- Lifts a gripper finger above the cover and carries its force down to the sliding jaw.
- Datum: the jaw's top face, at the middle of its outer end. Lengths run inward from there.
- The finger's underside sits 10.2 mm up.
- Two M4 screws pass from finger to jaw, at 3.1 and 12.6 mm.
- Dowels of 2 × 6 mm locate both joints, half in each piece: at 9.3 mm for the jaw, at 7.85 mm for the finger, each pair ±2.2 mm from the centre line.
- Room: a cover slot 8.2 mm wide. With the jaws closed, a plate edge crosses 16.4 mm from the outer end.
- Load: 148 N outward, or up to 595 N if this finger meets the part alone, at most 16.5 mm above the jaw.
- Oily, indoors. 1,200 a year.

A block is enough here, since the room and the joints set nearly everything. It is 7.9 mm wide, which leaves 0.15 mm a side in the cover slot, and 15.7 mm long, about 0.7 mm short of the plate. The inner corners are clipped by 0.9 mm.

At worst the load tips the block about its outer edge with 595 × 0.0165 = 9.8 N m. The inner screw alone would hold that with 9.8 / 0.0126 = 780 N, which an M4 carries. Plain C45 will do, milled from flat bar and blackened against the oil mist.

The 4.3 mm screw holes only clear. Position comes from the dowels, so their holes are reamed, 3.2 mm deep from each face, with broken edges. Being blind, they keep a dowel from sinking through when the finger is changed.

CAD program (CadQuery, mm):

```python
"""Riser."""

from math import radians, tan
import cadquery as cq

DRILL_POINT = 140
M4_CLEAR = 4.3
EDGE = 0.3
FINGER_SCREWS = (-3.1, -12.6)
RISER_DOWEL_X, FINGER_DOWEL_X, DOWEL_Y = -9.3, -7.85, 2.2  # one pair under the riser, one under the finger
DOWEL_D = 2
DOWEL_DEPTH = 3.2
FINGER_W, CORNER = 7.9, 0.9
RISER_L, RISER_H = 15.7, 10.2
RISER_DOWELS = [(RISER_DOWEL_X, DOWEL_Y), (RISER_DOWEL_X, -DOWEL_Y)]
FINGER_DOWELS = [(FINGER_DOWEL_X, DOWEL_Y), (FINGER_DOWEL_X, -DOWEL_Y)]


def point_length(d):
    return d / 2 / tan(radians(DRILL_POINT / 2))


def pilot(d, depth):
    """Diameter and depth of the drill before a reamer."""
    return round((d - 0.15) * 20) / 20, depth + 0.6


def reamed_hole(d, depth, mouth):
    """A hole down from z = 0: chamfered mouth, finished diameter, then the drill and its point."""
    drill, drill_depth = pilot(d, depth)
    return (
        cq.Workplane("XZ")
        .polyline([
            (0, 0),
            (mouth / 2, 0),
            (d / 2, (d - mouth) / 2),
            (d / 2, -depth),
            (drill / 2, -depth),
            (drill / 2, -drill_depth),
            (0, -drill_depth - point_length(drill)),
        ])
        .close()
        .revolve(360, (0, 0, 0), (0, 1, 0))
    )


def finger_outline(length):
    """Plan of riser and finger: square at the outer end, the inner corners clipped."""
    y = FINGER_W / 2
    return [(0, y), (0, -y), (CORNER - length, -y), (-length, CORNER - y), (-length, y - CORNER), (CORNER - length, y)]


riser = (
    cq.Workplane("XY")
    .polyline(finger_outline(RISER_L))
    .close()
    .extrude(RISER_H)
    .faces(">Z")
    .workplane(origin=(0, 0, RISER_H))
    .pushPoints([(x, 0) for x in FINGER_SCREWS])
    .hole(M4_CLEAR)
)

dowel_hole = reamed_hole(DOWEL_D, DOWEL_DEPTH, DOWEL_D + EDGE)
for x, y in FINGER_DOWELS:
    riser = riser.cut(dowel_hole.translate((x, y, RISER_H)))
for x, y in RISER_DOWELS:
    riser = riser.cut(dowel_hole.rotate((0, 0, 0), (1, 0, 0), 180).translate((x, y, 0)))

result = riser
```
